A slurry hose lies in a loose bow on the deck of a dredging robot. As the head rises and sinks, the bow swings sideways. Something must stop it before it rubs on a sensor box and a sonar.

- Place: one given spot on a flat stainless deck plate, 8 thick, with a sealed room under it.
- From that spot's centre the box is 41 away and the sonar 44, both on the side away from the hose.
- The hose is 88 across, rubber under a stainless braid. Its middle runs about 60 above the deck.
- If the machine tips on its side, the filled hose leans on the stop with about 150 N.
- Under water, never serviced. 60 a year.

A plain round post is enough, and it has no edge to cut the hose's skin. It is 25 across, parted off from bright 304 bar, which matches the deck for welding and needs no paint.

It stands 80 high, about 20 above the hose's middle, so the hose meets it below the top and doesn't climb over. The top has a 4 mm chamfer, in case the hose drags across it.

Strength isn't the issue: 150 N at 60 gives 9 N·m, or 6 MPa in a 25 bar. The diameter gives the hose a broad contact and the weld a long run, and still leaves about 29 to the box. Welding it on avoids a screw hole through the deck, which would be one more place to leak.

The model, in build123d:

```python
"""Hose fender. It keeps the slurry hose off the sensor box and the sonar, and makes it bow away from them."""

from build123d import *

FENDER_D = 25
FENDER_H = 80


def half_section(outside, bore=()):
    """The face that is revolved for a turned piece; a bore may be blind at the top."""
    inner = list(bore)[::-1]
    if not inner or inner[0][1] < outside[-1][1] - 1e-6:
        inner = [(0, outside[-1][1]), (0, inner[0][1] if inner else outside[0][1])] + inner
    with BuildSketch(Plane.XZ) as section:
        Polygon(*outside, *inner, align=None)
    return section.sketch


FENDER_OUTSIDE = [(FENDER_D / 2, 0), (FENDER_D / 2, FENDER_H - 4), (FENDER_D / 2 - 4, FENDER_H)]

with BuildPart() as fender:
    revolve(half_section(FENDER_OUTSIDE), Axis.Z)

result = fender.part
```
